- Drives one rotary mower blade from a belt pulley above it, at up to 3,410 rpm.
- Heights from the blade bar's top face:
  - blade bar: 8 mm thick, below 0; its opening can be laid out to suit;
  - 6205 bearings (bore 25): 18 to 33 and 81 to 96 mm;
  - spacer sleeve between the bearings' inner rings: 33 to 81 mm, bore 25.2;
  - dirt cup and spacer: together 6 mm thick, directly under the lower bearing;
  - pulley: 96 to 146 mm, bore 25, with a parallel key 8 × 7 × 32.
- Blade and pulley are each held by an M12 bolt and washer on the axis, and must be clamped without play.
- Torque: 15 N m in normal work, 150 N m when a stone stops the blade.
- Wet grass and grit below, grease inside.
- 300 a year.

The shock torque decides the blade's drive. I give the lower end a 28 mm tang with two flats 20 mm apart. At 150 N m the flats see a peak pressure near 330 MPa, which would crush mild steel, so the shaft is 42CrMo4.

A 45 mm collar, 12 mm thick, holds the bar square below and carries cup, spacer and bearings above. The tang is 7 mm long in an 8 mm bar, and the top end stops 1 mm below the pulley's face. Both washers therefore clamp the parts, not the shaft.

Bearing seats are 25.01 mm for a light press; the pulley's seat is 24.98 mm so that it slides on. Torsion is highest in the flattened tang, round its M12 thread: about 150 N m / 2,200 mm³ = 68 MPa, which this steel carries.

The seats are turned against the centre; flats and keyseat are milled. Blackening adds no thickness to the fits.

The part in build123d (millimetres):

```python
"""Spindle shaft. Two flats drive the blade bar. Tapped M12 at both ends.

z is the height above the ground; the blade bar's top face lies at z = 104.
"""

from build123d import *

SIDES = (-1, 1)  # left, right
PX = (1, 0, 0)
PY = (0, 1, 0)
PZ = (0, 0, 1)
NZ = (0, 0, -1)
SPINDLE_BEARING = (25, 52, 15)  # 6205
COLLAR_D, COLLAR_Z, TANG_D, TANG_AF, TANG_L = 45, (104, 116), 28, 20, 7
PULLEY_Z = 200
PULLEY_L = 50
KEY = (8, 7, 4, 3.3)  # DIN 6885: width, height, depth in shaft, depth in hub
PULLEY_KEY_L = 32
END_TAP = 26  # M12 in the ends of shafts
SHAFT_PRESS = 0.01
SLIP = 0.02


def at(point, way=PZ, across=None):
    """The place at a point with its z along way and its x along across."""
    return Location(Plane(tuple(point), across or (PY if abs(tuple(way)[0]) > 0.1 else PX), tuple(way)))


def block(x0, x1, y0, y1, z0, z1, mode=Mode.ADD):
    """Feature: a box between its limits."""
    with Locations(((x0 + x1) / 2, (y0 + y1) / 2, (z0 + z1) / 2)):
        Box(abs(x1 - x0), abs(y1 - y0), abs(z1 - z0), mode=mode)


def boss(d, length, points, way=PZ, mode=Mode.ADD):
    """Feature: round bosses that start at the points."""
    with Locations(*[at(p, way) for p in points]):
        Cylinder(d / 2, length, align=(Align.CENTER, Align.CENTER, Align.MIN), mode=mode)


def holes(d, depth, points, way=PZ):
    """Feature: holes that start at the points."""
    boss(d, depth, points, way, Mode.SUBTRACT)


def outline(points, radius=0, plane=Plane.XY):
    """Sketch: a polygon; a corner takes the radius, or its own third number."""
    with BuildSketch(plane) as sketch:
        corners = [p[:2] for p in points]
        turning = sum(a[0] * b[1] - a[1] * b[0] for a, b in zip(corners, corners[1:] + corners[:1]))
        Polygon(*(corners if turning > 0 else corners[::-1]), align=None)
        for p in points:
            if r := (p[2] if len(p) > 2 else radius):
                fillet(sketch.vertices().sort_by_distance((p[0], p[1], 0))[0], r)
    return sketch.sketch


def spun(points, mode=Mode.ADD):
    """Feature: a profile of (radius, z) revolved about z."""
    revolve(outline(points, plane=Plane.XZ), Axis.Z, mode=mode)


def keyseat(d, length, z):
    """Feature: the seat of a parallel key on the +x side of a shaft along z."""
    with BuildSketch(Plane.YZ.offset(d / 2 - KEY[2])) as seat:
        with Locations((0, z)):
            SlotOverall(length, KEY[0], rotation=90)
    extrude(seat.sketch, KEY[1], mode=Mode.SUBTRACT)


SPINDLE_ENDS = (COLLAR_Z[0] - TANG_L, PULLEY_Z + PULLEY_L - 1)
JOURNAL_R, PULLEY_SEAT_R = (SPINDLE_BEARING[0] + SHAFT_PRESS) / 2, (SPINDLE_BEARING[0] - SLIP) / 2
SPINDLE_PROFILE = [(TANG_D / 2 - 0.5, SPINDLE_ENDS[0]), (TANG_D / 2, SPINDLE_ENDS[0] + 0.5), (TANG_D / 2, COLLAR_Z[0]), (COLLAR_D / 2, COLLAR_Z[0]), (COLLAR_D / 2, COLLAR_Z[1]),
                   (JOURNAL_R, COLLAR_Z[1]), (JOURNAL_R, PULLEY_Z - 0.5), (PULLEY_SEAT_R, PULLEY_Z), (PULLEY_SEAT_R, SPINDLE_ENDS[1] - 1), (PULLEY_SEAT_R - 1, SPINDLE_ENDS[1])]
END_DRILL, PULLEY_KEY_Z = END_TAP + 5, PULLEY_Z + PULLEY_L / 2

with BuildPart() as shaft:
    spun([(0, SPINDLE_ENDS[0]), *SPINDLE_PROFILE, (0, SPINDLE_ENDS[1])])
    for z, way in zip(SPINDLE_ENDS, (PZ, NZ)):
        holes(10.2, END_DRILL, [(0, 0, z)], way)
        holes(12, END_TAP, [(0, 0, z)], way)
    for s in SIDES:
        block(-TANG_D, TANG_D, s * TANG_AF / 2, s * TANG_D, SPINDLE_ENDS[0], COLLAR_Z[0], Mode.SUBTRACT)
    keyseat(SPINDLE_BEARING[0], PULLEY_KEY_L, PULLEY_KEY_Z)

result = shaft.part
```
